A tracked robot's suspension arms and struts swing on round posts between two frame plates. This part keeps each of them in the middle of its post.
- The post is 15.95 mm in diameter and 77 mm long between the plates.
- The swinging part is 20 mm long and sits centrally, with one of these parts on either side.
- On the arms, the face to run against is the end of a bronze bush, 16 mm inside and 20 mm outside. On the struts it is an eye of 26 mm.
- The swing is up to 16°. Total end play must stay under 0.5 mm, but nothing may be pinched.
- When the robot turns on the spot, the side push reaches 430 N.
- Mud and water get in, and no one will grease it.
- 640 are needed a year.

The part has to rub on bronze and metal in wet dirt without grease, so I turn it from acetal rod, which runs dry and can't rust. The gap on each side is (77 - 20) / 2 = 28.5 mm. I make it 28.4 mm long, which leaves 0.2 mm of end play over the pair.

The bore of 16.2 mm slides over the post with a quarter of a millimetre to spare, so some grit doesn't jam it. The outside is 22 mm, so it covers the whole end of the 20 mm bush. After the 0.5 mm chamfers on both parts, a ring from 17.2 to about 19 mm still touches, some 53 mm². The side push gives 430 / 53 = 8 MPa there, which acetal stands in short turns. It is a plain bush, the same from both ends, so it can't be fitted the wrong way round.

CAD program (OpenSCAD, mm):

```openscad
// Spacer sleeve.

$fn = 96;

FRAME_GAP = 77;
SPACER_D = 16;
BUSH_L = 20;

SLEEVE_L = (FRAME_GAP - BUSH_L) / 2 - 0.1;
d = 22;
inside = SPACER_D + 0.2;
length = SLEEVE_L;
edge = 0.5;

// A tube about Z from radius r1 to r2, with all four edges chamfered by edge.
module sleeve(r1, r2, length, edge) {
    rotate_extrude()
        polygon([
            [r1 + edge, 0],
            [r2 - edge, 0],
            [r2, edge],
            [r2, length - edge],
            [r2 - edge, length],
            [r1 + edge, length],
            [r1, length - edge],
            [r1, edge]
        ]);
}

sleeve(inside / 2, d / 2, length, edge);
```
